Each stayed door of the substation needs a backing behind its hinges, to bring the stay's pull to them. Both hands of door must take the same part.

In mm, u runs from the hinge seam, y inward from the leaf's outer face, z up from the sill. The leaf is a 2 mm steel pan whose edge bend ends at u = 7. Hinge studs, M8, come through at u = 22, z = 245, 1,350 and 1,850, and reach y = 18; their nuts are 8 high and 18 across.

The post's lip stands at y = 31 and reaches u = 25. Door stops fill z = 0 to 30 and 2,070 to 2,100.

The stay's track, a 4 mm plate at z = 47 to 51 and y = 2 to 48, starts at u = 48. In a 20 m/s wind it pushes or pulls along the leaf with up to 1.8 kN.

Outdoor doors; 2,700 pieces a year.

The stay acts at the leaf's foot and the lowest hinge is 196 mm higher, so something stiff has to link them. I use rolled angle 40 x 40 x 5 in S235, sawn to 2,000 mm and drilled.

One leg lies on the skin from u = 8 to 48, just clear of the pan's bend. The hinge studs clamp it: 2 mm of skin, 5 mm of angle and an 8 mm nut make 15 of the 18 mm they reach. The other leg stands at u = 43 to 48, clear of the post's lip, and the track butts on it.

The angle can't do the job alone. 1,800 N x 196 mm on the section with the stud hole, 1,495 mm3, is 236 MPa, which is its yield. So it is welded to the skin, which is very stiff in its own plane.

Four holes, 302.5 and 802.5 mm either side of the middle, let the angle be turned end for end for the other hand. One hole stays spare.

The part in FreeCAD (millimetres):

```python
"""Hinge stile. The hinges' studs pass through it, and it takes the stay's load from the track to them. The spare hole serves the other hand. Here z = 0 is the stile's middle, 1,047.5 mm above the sill."""

import FreeCAD as App
import Part
from FreeCAD import Vector

CLEAR = {4: 4.5, 5: 5.5, 6: 6.6, 8: 9, 10: 11, 12: 13.5, 16: 17.5}
BOTH = (-1, 1)
SKIN_T = 2
HINGE_ZS = (245, 1350, 1850)
HINGE_STUD_U = 22
STILE, STILE_T, STILE_U, STILE_L, STILE_Z = 40, 5, 8, 2000, (HINGE_ZS[0] + HINGE_ZS[2]) / 2  # an angle behind the hinges


def angle_section(leg, wall):
    points = [(0, 0), (leg, 0), (leg, wall), (wall, wall), (wall, leg), (0, leg), (0, 0)]
    return Part.Face(Part.makePolygon([Vector(x, y, 0) for x, y in points]))


section = angle_section(STILE, STILE_T)
section.Placement = App.Placement(Vector(STILE_U + STILE, SKIN_T, -STILE_L / 2), App.Rotation(Vector(0, 0, 1), 90))
stile = section.extrude(Vector(0, 0, STILE_L))

holes = [
    Part.makeCylinder(CLEAR[8] / 2, STILE_T, Vector(HINGE_STUD_U, SKIN_T, s * (z - STILE_Z)), Vector(0, 1, 0))
    for z in HINGE_ZS[1:]
    for s in BOTH
]

result = stile.cut(holes)
Part.show(result)
```
